Closes the left side of a ball launcher's column and traps what stands inside. 20,000 a year; it must come off for service. Datum: the rising balls' centreline; y rearward, z from the base's underside; mm.

- Column edge to match: front y −25, rear y 33, top z 310. Above z 195 it overhangs to y −51; below z 148 the rear curves back, at radius 47, to y 80 at z 101, and from there down it meets the base at y 82. The rear slopes from z 272 to y 14 at the top, the front from z 23 to y −17 at the foot.
- Its six ST2.9 bosses end at x −16, at (y, z): (9, 302.5), (−41, 282.5), (25.8, 205.5), (−43, 205.5), (−17.6, 107.5), (8.4, 30). All but the third have a recess round the screw hole, 5.4 mm wide and 1.3 deep; the wires pass behind the third.
- Base: M3 lugs at y 76, z 33.2 and 93.8, face x −27.4.
- 40 mm balls pass at x 0.
- Gimbal journals at y −42: 6 mm at z 214.6, 10 mm at z 271.4, in slots open to the left. They push out with 20 and 80 N.
- Motor plate: z 289.6 to 290.8, edge x −21.5 in the combs at y −22 and −2, and x −23.3 between them.
- Wires at x −9 in open slots at (58.7, 102.3), (36.4, 122.8), (29.6, 150), (29.6, 266).

What stands loose in the open column has to be locked by one sideways move, so every holding feature here points the same way. ABS, injection moulded, gives them all in one shot with a 2.4 mm face.

Two tongues enter the journal slots. They are 4.4 and 7.2 mm wide, 0.7 of each bore, and end in a hollow that completes the round seat. Ribs behind them carry the push back to the face. Two short combs take the motor plate's left edge, and four fingers reach to x −12.2 to shut the wires' slots.

Along the ball's way the face folds inward to x −21.6, which leaves a 40 mm ball 1.6 mm on that side.

The six screws stand in deep wells, with a 2.4 mm floor just outside x −16. So 13 mm screws are long enough, and no heads stand out from the face. Small spigots on five of the bosses centre the cover before the screws go in.

The model, in build123d:

```python
"""Column cover."""

from functools import cache
from math import cos, hypot, radians, sin, tan
from build123d import *

WALL, THIN, DRAFT = 2.4, 2.0, 0.6
CLEAR = 3.2
WELL = 5.9
DUCT = 21.5
FEEDER_Y = 204
BASE_FRONT = -122
BASE_DRAFT = 2
SEAM = 53
LUG_Y = 76
LUG_Z = (33.2, 93.8)
LUG_OUT = 27.4
HEIGHT, FRONT, BACK, OVERHANG = 310, -25, 33, -51
FOOT_CREASE, FOOT_FRONT, FOOT_NOSE, CHIN, STEP, SHOULDER, TOP_BACK = 38, -17, 23, (198, 191), 215, 270, 14
FRONT_HALF, FOOT_HALF, BOX_HALF, TOP_HALF = 25, 15.4, 34.5, 23.5
SPREAD, BOX_TAPER = 0.08, -0.05  # how the half width grows rearward, below and above the step
BEND_R, DUCT_Z, UPPER_BEND_R, BARREL_Z = 80, 68, 42, 243
BEND_AT, UPPER_BEND_AT = (BEND_R, DUCT_Z + BEND_R), (-UPPER_BEND_R, BARREL_Z - UPPER_BEND_R)
GROOVE_FLAT, GROOVE_SLOPE = 4, 0.6
GROOVE_END = 1.7
WINDOW, LEFT_OUT = 27.2, -36  # half the window's height; where the draft of the column starts
COLUMN_SCREWS = [(9, 302.5), (-41, 282.5), (25.8, 205.5), (-43, 205.5), (-17.6, 107.5), (8.4, 30)]
COLUMN_JOINT = -16
RIB_END = -12
DUCT_END = 83
WIRE_Y = 29.6
WIRE_BENDS = (245, 210)
WIRE_HEIGHTS = (150, 266)
SWEEP_Y = -UPPER_BEND_R
PIN_D = 6
TOP_PIN_D = 10
SEAT_DEEP = 7
PLATE_Z = 289.6
PLATE_T = 1.21
PLATE_HALF = 21.5
COMB_Y = (-22, -2)
COMB_TIP = 9


def polar(r, angle, centre=(0, 0)):
    return centre[0] + r * cos(radians(angle)), centre[1] + r * sin(radians(angle))


def slope(angle):
    return tan(radians(angle))


def level(z):
    return Plane.XY.offset(z)


def across(x):
    return Plane.YZ.offset(x)


def ahead(t):
    return Plane.XZ.offset(t)


def outline(corners, radius=0):
    """A sketch through corners (u, v), or (u, v, radius) where one has a radius of its own."""
    with BuildSketch() as sketch:
        with BuildLine():
            Polyline([c[:2] for c in corners], close=True)
        make_face()
        for c in corners:
            if r := c[2] if len(c) > 2 else radius:
                fillet(sketch.vertices().sort_by_distance(c[:2])[0], r)
    return sketch.sketch


def rectangle(u0, u1, v0, v1, radius=0):
    return outline([(u0, v0), (u1, v0), (u1, v1), (u0, v1)], radius)


def arc_band(centre, r0, r1, a0, a1):
    with BuildSketch() as sketch:
        with BuildLine():
            inner, outer = CenterArc(centre, r0, a0, a1 - a0), CenterArc(centre, r1, a0, a1 - a0)
            Line(inner @ 0, outer @ 0)
            Line(inner @ 1, outer @ 1)
        make_face()
    return sketch.sketch


def drafted(sketch, plane, height, draft=DRAFT):
    """The sketch, laid on a plane and extruded (backward if height is negative), narrowing as it goes."""
    solid = Solid.extrude(sketch.face(), (0, 0, height))
    if draft:
        solid = solid.draft(solid.faces().sort_by(Axis.Z)[1:-1], Plane.XY, draft if height > 0 else -draft)
    return solid.moved(plane.location)


def raise_from(sketch, plane, height, draft=DRAFT, mode=Mode.ADD):
    add(drafted(sketch, plane, height, draft), mode=mode)


def sink_from(sketch, plane, depth, draft=DRAFT):
    raise_from(sketch, plane, depth, draft, Mode.SUBTRACT)


def cones(spots, d, plane, height, draft):
    way = plane.z_dir * (1 if height > 0 else -1)
    feet = [Plane(plane.from_local_coords(spot), x_dir=plane.x_dir, z_dir=way) for spot in spots]
    return [Solid.make_cone(d / 2, d / 2 - abs(height) * slope(draft), abs(height), f) if draft else Solid.make_cylinder(d / 2, abs(height), f) for f in feet]


def posts(spots, d, plane, height, draft=DRAFT, mode=Mode.ADD):
    """Round bosses, of diameter d where they stand on the plane."""
    add(cones(spots, d, plane, height, draft), mode=mode)


def holes(spots, d, plane, depth, draft=0):
    posts(spots, d, plane, depth, draft, Mode.SUBTRACT)


REAR = FEEDER_Y + BASE_FRONT - 0.05


def column_profile(inset=0.0):
    """The column seen from the side; with an inset it runs on past the base's front, where the column is open."""
    top, lean = DUCT_Z + BACK, slope(BASE_DRAFT)
    rear = [(REAR + 15, 0), (REAR + 15, top)] if inset else [(REAR + SEAM * lean, 0), (REAR, SEAM), (REAR + (top - SEAM) * lean, top)]
    with BuildSketch() as sketch:
        with BuildLine():
            Polyline((BACK, BEND_AT[1]), (BACK, SHOULDER + 2), (TOP_BACK, HEIGHT), (OVERHANG, HEIGHT), (OVERHANG, CHIN[0]), (FRONT, CHIN[1]), (FRONT, FOOT_NOSE), (FOOT_FRONT, 0), *rear, (BEND_R, top))
            RadiusArc((BEND_R, top), (BACK, BEND_AT[1]), BEND_R - BACK)
        make_face()
        for corner, radius in (((FRONT, CHIN[1]), 2), ((FRONT, FOOT_NOSE), 8), ((BACK, SHOULDER + 2), 8)):
            fillet(sketch.vertices().sort_by_distance(corner)[0], radius)
        if inset:
            offset(amount=-inset, kind=Kind.INTERSECTION)
        else:
            fillet(sketch.vertices().sort_by_distance((REAR, SEAM))[0], 300)
            for corner in ((TOP_BACK, HEIGHT), (OVERHANG, HEIGHT), (OVERHANG, CHIN[0]), (FOOT_FRONT, 0)):
                fillet(sketch.vertices().sort_by_distance(corner)[0], 1.5)
    return sketch.sketch


@cache
def column_prism(inset=0.0):
    return drafted(column_profile(inset), across(LEFT_OUT), -2 * LEFT_OUT)


@cache
def flank(inset=0.0, side=1):
    """All that lies within the column's right side (left: side = -1): its facets, the step, and the groove along the duct."""
    far, deep = -60, DUCT + WALL + 0.1 - inset
    foot, top = (FRONT_HALF - FOOT_HALF) / FOOT_CREASE, (BOX_HALF - TOP_HALF) / (HEIGHT - SHOULDER)
    x = FRONT_HALF - inset + SPREAD * (-90 - FRONT)
    lower = outline([(far, -40), (x - foot * (FOOT_CREASE + 40), -40), (x, FOOT_CREASE), (x, STEP + 15), (far, STEP + 15)])
    x = BOX_HALF - inset + BOX_TAPER * (-90 - OVERHANG)
    upper = outline([(far, 186), (x - 6, 186), (x, STEP - 2), (x, SHOULDER), (x - top * 80, SHOULDER + 80), (far, SHOULDER + 80)])
    wide = GROOVE_FLAT + 14 / GROOVE_SLOPE
    section = level(BEND_AT[1]) * outline([(deep, -GROOVE_FLAT), (deep + 14, -wide), (deep + 14, wide), (deep, GROOVE_FLAT)])
    with BuildPart() as groove:
        extrude(section, STEP + 20 - BEND_AT[1])
        revolve(section, Axis((0, *BEND_AT), (1, 0, 0)), 93)
        split(bisect_by=Plane((deep, REAR - WALL + min(inset, GROOVE_END) - 0.5, 0), z_dir=(0.05, -1, 0)))
    with BuildPart() as box:
        extrude(ahead(90) * upper, 128 * hypot(1, BOX_TAPER), dir=(BOX_TAPER, 1, 0))
        sink_from(outline([(-22 - inset, STEP + 1 + inset), (-37 - inset, 170), (60, 170), (60, STEP + 1 + inset)]), across(36), -16, 8)
    with BuildPart() as part:
        extrude(ahead(90) * lower, 215, dir=(SPREAD, 1, 0))
        add(groove.part, mode=Mode.SUBTRACT)
        add(box.part)
    return part.part if side > 0 else part.part.mirror(Plane.YZ)


def on_side(s, x):
    return across(s * x)


SEATS = [(BARREL_Z - WINDOW - WALL / 2, FRONT - 2.5, PIN_D + 0.25), (BARREL_Z + WINDOW + WALL / 2, SWEEP_Y + 10, TOP_PIN_D + 0.25)]  # the gimbal's: height, rear edge and bore


def side_fittings(s, mode):
    """What shell and cover both carry inside: ribs for the gimbal's seats, a guide rail in the upper bend, combs for the motor plate, pads for the base's lugs.
    The shell's seats and combs are the deep ones: the sweep drive stands in them by itself while the cover is off."""
    wall, front = on_side(s, 36), OVERHANG + (1 if s > 0 else WALL + 0.5)
    for z, back, bore in SEATS:
        raise_from(rectangle(front, back, z - 1.55, z + 1.55), wall, -s * (35.95 + s * SEAT_DEEP), 0.55, mode)
        if s < 0:  # a tongue that shuts the shell's slot
            raise_from(rectangle(SWEEP_Y - 0.35 * bore, SWEEP_Y + 0.35 * bore, z - 1.25, z + 1.25), across(-SEAT_DEEP - 1), SEAT_DEEP, 1, mode)
    raise_from(arc_band(UPPER_BEND_AT, UPPER_BEND_R - 1, UPPER_BEND_R + 1, 14, DUCT_END), wall, s * (DUCT - 36), DRAFT, mode)
    for y in COMB_Y:
        low, high, tip = PLATE_Z - 0.05, PLATE_Z + PLATE_T + 0.1, COMB_TIP if s > 0 else PLATE_HALF - 3.5
        comb = [(36, low - 4), (tip, low - 3), (tip, low - 0.4), (PLATE_HALF + 0.2, low + 0.05), (PLATE_HALF + 0.2, high - 0.05), (tip, high + 0.4), (tip, high + 3), (36, high + 4)]
        add(drafted(outline([(s * x, z) for x, z in comb]), ahead(-y - 1), 2, 0) & drafted(rectangle(y - 1, y + 1, 270, 305), wall, -s * 30), mode=mode)
    posts([(LUG_Y, z) for z in LUG_Z], 9, wall, s * (LUG_OUT - 36), DRAFT, mode)


def side_holes(s):
    holes([(LUG_Y, z) for z in LUG_Z], WELL + 0.1, on_side(s, 36), s * (LUG_OUT + THIN - 36), DRAFT)
    holes([(LUG_Y, z) for z in LUG_Z], CLEAR + 0.2, on_side(s, LUG_OUT - 1), s * 4)
    for z, _, bore in SEATS:
        holes([(0, SWEEP_Y)], bore, level(z - 2), 4)
        if s > 0:
            sink_from(rectangle(SWEEP_Y - bore / 2, SWEEP_Y + bore / 2, z - 2, z + 2), across(0), -SEAT_DEEP - 0.1, -3)


WIRE_COMBS = [(*polar(BEND_R - WIRE_Y, angle, BEND_AT), angle - 180) for angle in WIRE_BENDS] + [(WIRE_Y, z, 0) for z in WIRE_HEIGHTS]  # place, and way to the back wall
WIRE_BOSS = COLUMN_SCREWS[2]  # the wires pass behind it
SPIGOTS = [spot for spot in COLUMN_SCREWS if spot != WIRE_BOSS]


def comb_plane(x, y, z, way):
    return Plane((x, y, z), x_dir=(0, *polar(1, way)), z_dir=(1, 0, 0))


@cache
def make_column_cover():
    with BuildPart() as fittings:
        side_fittings(-1, Mode.ADD)
        posts(COLUMN_SCREWS, 9.2, across(-36), 36 + COLUMN_JOINT)
        posts(SPIGOTS, 5.2, across(COLUMN_JOINT), 1.1, 3)
        for comb in WIRE_COMBS:  # fingers that shut the wires' slots
            raise_from(rectangle(-5, 2.5, -1.1, 1.1), comb_plane(-36, *comb), 35.8 + RIB_END)
        add(column_prism(WALL + 0.1), mode=Mode.INTERSECT)
    with BuildPart() as room:
        add(flank(WALL, -1))
        add(fittings.part, mode=Mode.SUBTRACT)
    with BuildPart() as part:
        add(column_prism())
        add(flank(0, -1), mode=Mode.INTERSECT)
        add(room.part, mode=Mode.SUBTRACT)
        holes(COLUMN_SCREWS, WELL + 0.3, across(-36), 36 + COLUMN_JOINT - WALL, DRAFT)
        holes(COLUMN_SCREWS, CLEAR - 0.1, across(COLUMN_JOINT + 2), -5)
        side_holes(-1)
    return part.part


result = make_column_cover()
```
